- Job: keep dust and splashed water out of the wiring room under a robot's foot (IP54).
- It lies between the foot's flat floor and a 1.5 mm sheet cover. The cover's outline is a 128 mm circle, crossed by a 154 × 30 tongue and cut in by radius 38 about four points, 90 from the centre at 45°.
- The foot's opening is a 111.7 mm circle, cut in by radius 44.2 about the same points, and a 146 × 22 tunnel along the tongue.
- Eight M3 screws pass at (±15, ±58) and (±56.5, ±20), x along the tongue.
- Floor to bench is 4.8 mm; cover and screw heads use 3.5 of it.
- The cover comes off for service. 1,000 a year.

The squeezed seal has 1.3 mm at most before the screw heads reach the bench. I take 1.5 mm closed-cell EPDM foam and squeeze it by nearly half, to 0.8, which leaves 0.5 there. EPDM bears water and ageing, and a steel-rule die cuts the whole shape in one stroke.

Outside, the gasket matches the cover. Inside, it follows the round opening 0.2 mm back from the edge, so it doesn't hang into the room.

It does not follow the tunnel. Only about 4 mm of floor runs round that, and strips so narrow would flop and shift as the cover goes on. The tongues stay solid, backed by the cover.

The tongues' ends are why it is foam. They reach 20.5 mm past the nearest screws. To squeeze 1 mm solid EPDM by a fifth takes at least 0.8 MPa, or 96 N on the 30 × 4 mm of floor at each tip; that would bend the 1.5 mm aluminium cover away by about 0.5 mm. So the cover would give way before the rubber did, and only about 0.06 of the 0.2 of squeeze would be left, less than sheet and floor can be out of flat. The foam presses with about 0.1 MPa, or 12 N at each tip, and lifts it by less than 0.1 of the 0.7 mm of squeeze.

Foam won't stop the screws, so each goes 1.4 turns past first touch (0.7 mm at a pitch of 0.5), and threadlocker holds it there. Foam that has long been squeezed stays thinner, and that count would crush it, so a new gasket goes in whenever the cover has been off.

The 3.4 holes leave at least 2 mm of foam on both sides, and the screws hold the gasket in place.

The part in build123d (millimetres):

```python
"""Foot gasket."""

import math
from build123d import *

CLEARANCE = {2.5: 2.9, 3: 3.4, 4: 4.5, 5: 5.5, 6: 6.6, 8: 9}
PAD_AT, PAD_R, PAD_LAND = 90, 38, 7  # cover and room curve in round each hold-down screw, so that its lug is solid from the bench up into the wall
FOOT_ROOM = 55
COVER_R = 64
COVER_W = 30
COVER_END = 77
COVER_GASKET = 1.5  # closed-cell EPDM foam, squeezed to 0.8
COVER_SCREWS = [(u * x, v * y) for x, y in ((15, 58), (56.5, 20)) for u in (-1, 1) for v in (-1, 1)]


def polar(r, angle):
    return r * math.cos(math.radians(angle)), r * math.sin(math.radians(angle))


def circle_of(r, count, start=0):
    return [polar(r, start + 360 * k / count) for k in range(count)]


FOOT_PADS = circle_of(PAD_AT, 4, 45)


def cover_sketch(grow=0, z=0):
    with BuildSketch(Plane.XY.offset(z)) as sketch:
        Circle(COVER_R + grow)
        Rectangle(2 * (COVER_END + grow), COVER_W + 2 * grow)
        with Locations(FOOT_PADS):
            Circle(PAD_R - grow, mode=Mode.SUBTRACT)
        fillet(sketch.vertices(), 3)
    return sketch.sketch


def room_sketch():
    with BuildSketch() as sketch:
        Circle(FOOT_ROOM + 1)
        with Locations(FOOT_PADS):
            Circle(PAD_R + PAD_LAND - 1, mode=Mode.SUBTRACT)
        fillet([v for v in sketch.vertices() if abs(v.Y) > 1], 4)
    return sketch.sketch


with BuildPart() as piece:
    extrude(cover_sketch(), COVER_GASKET)
    extrude(room_sketch(), COVER_GASKET, mode=Mode.SUBTRACT)
    with Locations(COVER_SCREWS):
        Hole(CLEARANCE[3] / 2)

result = piece.part
```
